We need the finger handle for claw scissors, 400,000 a year. Two identical handles face each other, one turned over about the Y axis. They must lie in one plane and stop the tool shut by meeting at X = 0.

From the pivot, with Y towards the tip, the steel blade fills Z = 0 to 1.8. Its tang enters at Y = -12, between X = 1.1 and 4.7, and widens to X = 1.4 to 10.5 near its end, Y = -31.5. It has a 2.5 mm hole at (5.4, -27.6). The blade must never work loose.

A soft TPE lining, flush with both faces, leaves a 26.5 x 17 mm finger hole centred near (14.5, -52). It takes about 4 mm on the side next to the other loop, 2.5 to 5 mm at the ends and 1.3 mm on the outer side. It mustn't peel out.

Fingers press with up to 40 N in use and 150 N in abuse, at Y = -52. Stay within X = 31, Y = -84 and 8 mm of thickness.

The surest hold on the tang is to mould the handle round it, in PP with 30% glass, so that plastic fills the 2.5 mm hole. At 150 N the tang presses on the plastic at about 46 MPa, which this grade bears.

I make it 6 mm thick, centred on Z = 0. The tang then lies off the middle with 1.2 mm of cover, and both handles come out level when one is turned over. The parting is at mid-thickness, and the sides lean in by 1.1 mm towards each face for draft.

The neck's inner edge is straight and ends in a step at Y = -37, where the two handles meet. Behind it the loop stands back 0.45 to 0.7 mm, so the step takes the load first.

Inside the loop runs a rib, 0.55 to 3 mm high. It keys the lining and stiffens the bars. The outer bar's knit line may crack at 150 N, which needs a test.

The model, in FreeCAD:

```python
"""Handle."""

import math
import FreeCAD as App
import Part
from FreeCAD import Vector

BLADE_T = 1.8
THROAT = (1, -11.2)  # on the shank's inner edge, just outside the handle
SHOULDER = (3.5, 4)
SHANK = (4.7, -12.5)  # the shank's outer edge enters the handle here
TANG, TANG_R = [(1.4, -14.5), (1.4, -31.5), (12, -31.5)], 1.5  # it flares from the shank in one arc
ROOT_R = 25  # the load peaks at the tang's root, so neither edge has a kink there
ANCHOR, ANCHOR_D = (5.4, -27.6), 2.5  # the handle's plastic locks through this hole
HANDLE_T = 6  # the faces are drawn without their fine matt grain
NOSE = (0.15, -13.6)  # the neck's straight inner edge begins here
STOP, RELIEF, LOOP_END = (0, -37), (0.7, -39.4), (0.45, -58)  # the necks meet at the stop; the loops back each other only in a hard squeeze
FLANK = [(1.4, -66.4), (4, -70.3), (8.5, -71.9), (16, -69), (22.6, -62), (27, -52), (26.5, -42), (21.5, -35), (14, -29),
         (9.2, -23), (7.6, -17.5), (7.1, -15), (6, -13.2), (4.2, -12.2), (2, -11.7), (0.7, -12.2)]
SIDE = [(0, 0), (1.2, 0.1), (2.2, 0.3), (2.8, 0.7), (HANDLE_T / 2, 1.1)]  # height, and how far the barrelled side leans in
LINER = [((2.6, -55), (6.4, -55)), ((2.9, -62), (6.7, -60)), ((4.3, -67), (7.8, -63.2)), ((8.5, -69.3), (10.6, -64.8)),
         ((15.9, -66), (15, -63.7)), ((22, -58), (20.8, -57.6)), ((24.6, -49), (23.2, -49)), ((21.3, -40), (20.5, -41.2)),
         ((16, -35.7), (16.8, -38.7)), ((11, -34.1), (13.3, -38.4)), ((6.4, -36), (9.9, -39.6)), ((4.1, -40), (7.9, -42)),
         ((3, -46), (6.8, -46.5))]
SEAM = [seam for seam, _ in LINER]
KEY = [1.8, 1.9, 2.2, 3, 1.6, 0.55, 0.6, 0.7, 2, 3, 2.6, 2.3, 2.1]  # height of the handle's rib under each of those points
KEY_SIDE = [(0, 1), (1.4, 0.92), (2.25, 0.48), (2.35, 0.05), (HANDLE_T / 2, 0)]  # it keys the liner and stiffens the loop


def fillet_corners(plate, corners, radius):
    """Round the blade's upright edges at these corners."""
    middles = [Vector(*corner, BLADE_T / 2) for corner in corners]
    edges = [edge for edge in plate.Edges
             if any(edge.CenterOfMass.distanceToPoint(middle) < 1e-3 for middle in middles)]
    return plate.makeFillet(radius, edges)


def make_tang():
    """The blade's shank and tang, as far as the handle holds them."""
    shoulder, shank, throat = Vector(*SHOULDER), Vector(*SHANK), Vector(*THROAT)
    root, heel, toe = (Vector(*point) for point in TANG)

    # the flare is tangent to the shank's outer edge
    along = (shank - shoulder).normalize()
    square = Vector(-along.y, along.x, 0)
    chord = toe - shank
    radius = chord.dot(chord) / (2 * chord.dot(square))
    centre = shank + square * radius
    middle = centre + ((shank + toe) * 0.5 - centre).normalize() * abs(radius)

    outline = Part.Wire([
        Part.LineSegment(shoulder, shank).toShape(),
        Part.Arc(shank, middle, toe).toShape(),
        Part.LineSegment(toe, heel).toShape(),
        Part.LineSegment(heel, root).toShape(),
        Part.LineSegment(root, throat).toShape(),
        Part.LineSegment(throat, shoulder).toShape(),
    ])
    tang = Part.Face(outline).extrude(Vector(0, 0, BLADE_T))
    tang = fillet_corners(tang, TANG[:1], ROOT_R)
    tang = fillet_corners(tang, TANG[1:], TANG_R)
    return tang.cut(Part.makeCylinder(ANCHOR_D / 2, BLADE_T, Vector(*ANCHOR, 0)))


def chord_steps(points):
    """The running length along a closed ring of points, back to the first."""
    steps = [0.0]
    for a, b in zip(points, points[1:] + points[:1]):
        steps.append(steps[-1] + math.dist(a, b))
    return steps


def inward(points, by):
    """The points of an anticlockwise outline, moved in square to it."""
    steps = chord_steps(points)
    curve = Part.BSplineCurve()
    curve.interpolate([Vector(*p) for p in points], PeriodicFlag=True)
    ring = curve.toShape()
    moved = []
    for (x, y), step in zip(points, steps):
        along = ring.tangentAt(step)
        moved.append((x - along.y * by, y + along.x * by))
    return moved


def spline_poles(points, steps, start, end):
    """Poles of the cubic spline that passes the points at these steps, with the given end derivatives."""
    gaps = [0.0] + [b - a for a, b in zip(steps, steps[1:])] + [0.0]
    first = points[0] + start * (gaps[1] / 3)
    last = points[-1] - end * (gaps[-2] / 3)

    # each inner point ties three neighbouring poles together
    rows = []
    known, ratio = first, 0.0
    for point, a, b, c, d in zip(points[1:-1], gaps, gaps[1:], gaps[2:], gaps[3:]):
        before = c * c / (a + b + c)
        after = b * b / (b + c + d)
        pivot = b + c - before - after - before * ratio
        known = (point * (b + c) - known * before) * (1 / pivot)
        ratio = after / pivot
        rows.append((known, ratio))

    poles = [last]
    for known, ratio in reversed(rows):
        poles.append(known - poles[-1] * ratio)
    return [points[0], first, *reversed(poles), points[-1]]


def ovals(profile, depths):
    """Sections of the finger loop from face to face, each standing in from the seam by its share of the depths."""
    steps = chord_steps(SEAM)
    down = Vector(0, -1, 0)
    reach = down * ((steps[-1] - steps[-2]) / 3)
    mults = [2] + [1] * (len(SEAM) - 2) + [2, 2]
    sections = []
    for height, share in sorted({(side * height, share) for height, share in profile for side in (-1, 1)}):
        points = [Vector(*seam, height) + (Vector(*hole) - Vector(*seam)).normalize() * (depth * share)
                  for (seam, hole), depth in zip(LINER, depths)]
        inner = spline_poles(points, steps[:-1], down, down)[1:-1]
        poles = [points[0] - reach, *inner, points[-1] + reach]
        oval = Part.BSplineCurve()
        oval.buildFromPolesMultsKnots(poles, mults, steps, True, 3)
        sections.append(Part.Wire([oval.toShape()]))
    return sections


def loop_opening():
    """The room in the handle's loop, narrowest at the parting."""
    return Part.makeLoft(ovals(KEY_SIDE, KEY), True, True)


def handle_section(height, inset):
    nose, stop, relief, end = (Vector(x + inset, y, height) for x, y in (NOSE, STOP, RELIEF, LOOP_END))
    flank = [Vector(x, y, height) for x, y in inward([LOOP_END, *FLANK, NOSE, STOP], inset)[1:-2]]
    neck = (stop - nose).normalize()
    wall = (end - relief).normalize()

    bend = Part.BSplineCurve()
    bend.interpolate([stop, relief], InitialTangent=neck, FinalTangent=wall)

    points = [end, *flank, nose]
    steps = chord_steps([(p.x, p.y) for p in points])[:-1]
    mults = [4] + [1] * (len(points) - 2) + [4]
    outside = Part.BSplineCurve()
    outside.buildFromPolesMultsKnots(spline_poles(points, steps, wall, neck), mults, steps, False, 3)

    return Part.Wire([
        Part.LineSegment(nose, stop).toShape(),
        bend.toShape(),
        Part.LineSegment(relief, end).toShape(),
        outside.toShape(),
    ])


def handle_body():
    """The handle without the room for its tang."""
    sections = [handle_section(*level) for level in SIDE]
    half = Part.makeLoft(sections, True, False, False, 8)
    return half.fuse(half.mirror(Vector(0, 0, 0), Vector(0, 0, 1))).cut(loop_opening())


def make_handle():
    return handle_body().cut(make_tang())  # the tang lies off the middle, so both handles are in one plane


result = make_handle()
Part.show(result)
```
